Design the pivot that joins a jaw's tail to a handle in a hand crimping tool. The tail is 9 mm thick and sits between two handle walls, each 2.5 mm thick, with inner faces 10 mm and outer faces 15 mm apart; all have 9 mm bores on one axis. The tail pushes sideways with 13.7 kN and must turn freely, yet the pivot may not work loose over 10,000 crimps. It goes in from the front and must come out with ordinary hand tools. Our cold header has only straight-sided recess punches. The yearly need is 20,000.

A tight fastener and a free joint call for a shouldered screw. The shoulder is 15.2 mm long for a 15 mm stack, so an M6 locknut and washer can be drawn hard against it and still leave 0.2 mm of end play.

The shank is ground to 8.97 mm. Each wall takes 6.85 kN on an arm of 4 mm, which bends the screw at about 390 MPa, so I use hardened 42CrMo4.

The blank is cold headed and the thread rolled on a 10 mm end, stopping 1 mm short of the shoulder. A 0.4 mm lead-in on the shoulder helps it through the bores. An 11.5 mm collar under the head bears on the front wall. The head has a cross recess for a No. 2 bit, 2.6 mm deep; the straight punch gives its wings square ends.

CAD program (CadQuery, mm):

```python
"""Tail screw."""

import cadquery as cq

PIVOT_D = 9
PLAY = 0.03  # comes off each ground pin
END_PLAY = 0.1  # beside ground faces and shoulders
SHEET = 2.5
INSIDE = 10
WALL_Z = INSIDE / 2 + SHEET
SCREW_COLLAR, SCREW_HEAD, SCREW_EDGE = (11.5, 1.5), (10.5, 3.5), 0.8
CROSS_L, CROSS_W, CROSS_DEPTH, CROSS_CONE = 5.6, 1.1, 2.6, 3.6
THREAD_D = 6
PITCH = 1
THREAD_L = 10
LEAD_IN = 0.4
ROLLED_D = THREAD_D - 0.65 * PITCH
TAIL_GRIP = 2 * (WALL_Z + END_PLAY)


def turned(profile):
    return cq.Workplane("XZ").polyline(profile).close().revolve(360, (0, 0, 0), (0, 1, 0))


def stepped_head(collar, head, edge):
    """Radius and height, from under the collar to the rim of the crown."""
    r, top = head[0] / 2, collar[1] + head[1]
    return [(collar[0] / 2, 0), (collar[0] / 2, collar[1] - 0.3), (collar[0] / 2 - 0.3, collar[1]), (r, collar[1]),
            (r, top - edge), (r - 0.3 * edge, top - 0.3 * edge), (r - edge, top)]


def threaded_end(shoulder):
    """Radius and height of an M6 end, from its tip to its shoulder."""
    tip, r = shoulder - THREAD_L, THREAD_D / 2
    return [(0, tip), (r - 0.6, tip), (r, tip + 0.6), (r, shoulder - PITCH), (ROLLED_D / 2, shoulder - PITCH), (ROLLED_D / 2, shoulder)]


def cross_recess():
    bar = cq.Workplane("XY").rect(CROSS_L, CROSS_W).extrude(-CROSS_DEPTH)
    return bar.union(cq.Workplane("XY").rect(CROSS_W, CROSS_L).extrude(-CROSS_DEPTH))


grip = TAIL_GRIP

r, head = (PIVOT_D - PLAY) / 2, stepped_head(SCREW_COLLAR, SCREW_HEAD, SCREW_EDGE)
top = head[-1][1]
blank = turned([*threaded_end(-grip), (r - LEAD_IN, -grip), (r, LEAD_IN - grip), (r, 0), *head, (CROSS_CONE / 2, top), (0, top - CROSS_DEPTH)])
recess = cross_recess().translate((0, 0, top))

result = blank.cut(recess)
```
